Between a substation's transformer room and its 400 V room we need a closed wall that lets the main copper through.

Datum in mm: x from the edge where it joins two other partitions, toward the rear wall; z from the foundation. The floor is at z = 155 and the removable roof at 2,370. At the rear it must fill a hollow post (z = 160 to 2,260) and the hollow rail above, whose outer sheets begin at x = 1,072. The base beam's top, z = 160, starts at x = 1,010.

Four flat bars, 60 x 10, cross at x = 155, 255, 355 and 455, z = 2,135: neutral and three phases, 909 A a phase. Bare copper keeps 10 mm from earthed metal. A slotted insulating plate, 520 x 180, fits round the bars; its screws sit 240 and 70 from its middle.

Also crossing: an upright earth bar, 40 x 10, at x = 400, z = 420, and control cables in a 32 mm grommet at x = 725, z = 2,280. The wall carries an earth-bar post (x = 255, z = 420) and a lamp, screwed on at x = 925, z = 1,730 and 2,100.

300 yearly.

The 909 A bars decide this wall. If each phase had its own hole, the steel round it would be a closed magnetic ring and would run hot. So one window, 440 x 110 mm, takes all four bars: their currents add up to nothing, and little flux is left in the sheet.

The window's edge stands 40 mm from the outer bars and 50 mm above and below them, well over the 10 mm asked. The insulating plate laps the steel by 40 mm at its ends and 35 mm at top and bottom, which leaves room for its four screws.

The rest is 2 mm DC01 sheet, laser-cut and folded, as it bears no more than fittings. Flanges at floor and ceiling stiffen it and give a weld along the floor. They stop 2 mm before the base beam; beyond that, flat tongues fill the post and the rail, with a notch for the rail's lower flange.

The earth bar passes a 44 x 14 mm slot with 2 mm to spare all round.

The model, in CadQuery:

```python
"""LV partition."""

import cadquery as cq


def grid(us, vs):
    return [(u, v) for u in us for v in vs]


def corners(u, v):
    return grid((-u, u), (-v, v))


def row(count, pitch, middle=0):
    return [middle + (k - (count - 1) / 2) * pitch for k in range(count)]


def shifted(points, du, dv):
    return [(u + du, v + dv) for u, v in points]


TAPPING_PILOT = 3.8
WIDTH = 2700
BASE_H, DOOR_H, RAIL_H = 160, 2100, 110
EAVE_Z = BASE_H + DOOR_H + RAIL_H
CORNER_END = 150
MID_POST = 110
END_FRONT_LEAF = 1420
SPINE_Y = -WIDTH / 2 + CORNER_END + END_FRONT_LEAF + MID_POST / 2  # end posts and long partition
FRAME_T = 3
SKIN_T = 2
FLOOR_T = 3
FRAME_R = 5
INNER_R = 4
FRAME_BEND = FRAME_T + FRAME_R
FLANGE = 30  # of partitions and cabinet sides
BEAM_W = 65
BEAM_T = 8
JOIST_TOP = BASE_H - BEAM_T
FLOOR_Z = JOIST_TOP + FLOOR_T
MV_FRONT = -710
LV_FRONT = 1150
LINK_Z, LINK_YS = 2130, row(4, 100, 580)  # underside of the LV link bars: N, a, b, c
LINK_WINDOW = (440, 110)
LINK_PLATE_SCREWS = corners(240, 70)
EARTH_Z = 420
EARTH_W = 40
EARTH_T = 10
AUX_HOLE = 32
AUX_Y = 1000
AUX_Z = 2280
LAMP_YS, LAMP_Z, LAMP_SCREWS = (-300, -900, 1200), 2100, 370  # transformer, MV and LV room; the last stands upright
MV_D = 940
EARTH_STRAP_T = 8
BUS_Y = 460
EARTH_LINK_YS = MV_FRONT + MV_D + EARTH_STRAP_T, LV_FRONT - BUS_Y - EARTH_T  # the faces of the MV and the LV earth bar


def block(x0, x1, y0, y1, z0, z1):
    return cq.Workplane("XY", origin=(x0, y0, z0)).box(x1 - x0, y1 - y0, z1 - z0, centered=False)


def holes(diameter, places):
    return cq.Workplane("XZ").pushPoints(places).circle(diameter / 2).extrude(SKIN_T, both=True)


def partition(length):
    """Along x from 0 to the outer wall, flanged at floor and ceiling toward one side; its end fills the post and the top rail."""
    face, foot = SKIN_T / 2, FLOOR_Z + SKIN_T + INNER_R
    start, end = FLANGE + 2, length - BEAM_W - 2
    hollow = (
        block(start, end, -FLANGE, -face, FLOOR_Z + SKIN_T, EAVE_Z - SKIN_T)
        .edges("|X and >Y")
        .fillet(INNER_R)
    )
    return (
        block(start, end, -FLANGE, face, FLOOR_Z, EAVE_Z)
        .edges("|X and >Y")
        .fillet(INNER_R + SKIN_T)
        .cut(hollow)
        .union(block(0, end, -face, face, foot, EAVE_Z - FRAME_BEND))
        .union(block(end, length - FRAME_T, -face, face, foot, BASE_H + DOOR_H - 0.5))
        .union(block(end, length - FRAME_T, -face, face, BASE_H + DOOR_H + FRAME_BEND, EAVE_Z - FRAME_BEND))
    )


middle = (sum(LINK_YS) / 4 - SPINE_Y, LINK_Z + 5)
# one window for all phases
window = (
    cq.Workplane("XY", origin=(middle[0], 0, middle[1]))
    .box(LINK_WINDOW[0], 2 * SKIN_T, LINK_WINDOW[1])
    .edges("|Y")
    .fillet(10)
)
earth_slot = cq.Workplane(
    "XY", origin=(EARTH_LINK_YS[1] - EARTH_T / 2 - SPINE_Y, 0, EARTH_Z)
).box(EARTH_T + 4, 2 * SKIN_T, EARTH_W + 4)

result = (
    partition(WIDTH / 2 - SPINE_Y)
    .cut(window)
    .cut(holes(TAPPING_PILOT, shifted(LINK_PLATE_SCREWS, *middle)))
    .cut(holes(AUX_HOLE, [(AUX_Y - SPINE_Y, AUX_Z)]))
    .cut(earth_slot)
    .cut(holes(TAPPING_PILOT, grid([LAMP_YS[2] - SPINE_Y], (LAMP_Z, LAMP_Z - LAMP_SCREWS))))
)
```
